- Sits in a cable gland between a plastic nut and a rubber bush. The nut must push the bush into its cone without twisting the bush or the cable.
- Cable: 6.2 mm outside, on the gland's axis.
- Bush: end face from 6.1 to 7.8 mm diameter.
- Nut: plain bore 9.2 mm, narrowing to 9.16; flat shoulder inside, with a 6.6 mm outlet.
- The bush lies in a plastic stub, 7.86 mm inside and 9.04 mm outside at its end. With the nut tight, the bush still stands 0.3 mm out of the stub.
- Washed down with water.
- 100,000 a year.

Rubber grips a turning nut, so a smooth, hard disc has to slip between them. Stainless 304 stands the washdown. It is blanked in a compound die, which cuts hole and rim in one stroke, then tumbled so no burr scores the nut or the rubber.

The outside is 8.9 mm. That leaves at least 0.13 mm all round in the nut, so the washer turns freely, yet it is too large to enter the 7.86 mm stub. If the nut is overtightened, the washer lands on the stub's end and the bush is squeezed no further.

The hole is 6.6 mm, which gives the cable 0.2 mm all round and still covers most of the bush's face. The nut's shoulder backs the washer over its whole width, so it hardly bends, and 0.5 mm of thickness is enough.

The model, in CadQuery:

```python
"""Power gland washer."""

import cadquery as cq

POWER_CABLE_D = 6.2
POWER_THREAD = 10
NUT_THREAD_H = 0.4
CABLE_PLAY = 0.1
WASHER_T = 0.5


def ring(outside, bore, length):
    return cq.Workplane("XY").circle(outside / 2).circle(bore / 2).extrude(length)


def washer_sizes(thread, cable):
    return thread - 2 * NUT_THREAD_H - 0.3, cable + 4 * CABLE_PLAY


result = ring(*washer_sizes(POWER_THREAD, POWER_CABLE_D), WASHER_T)
```
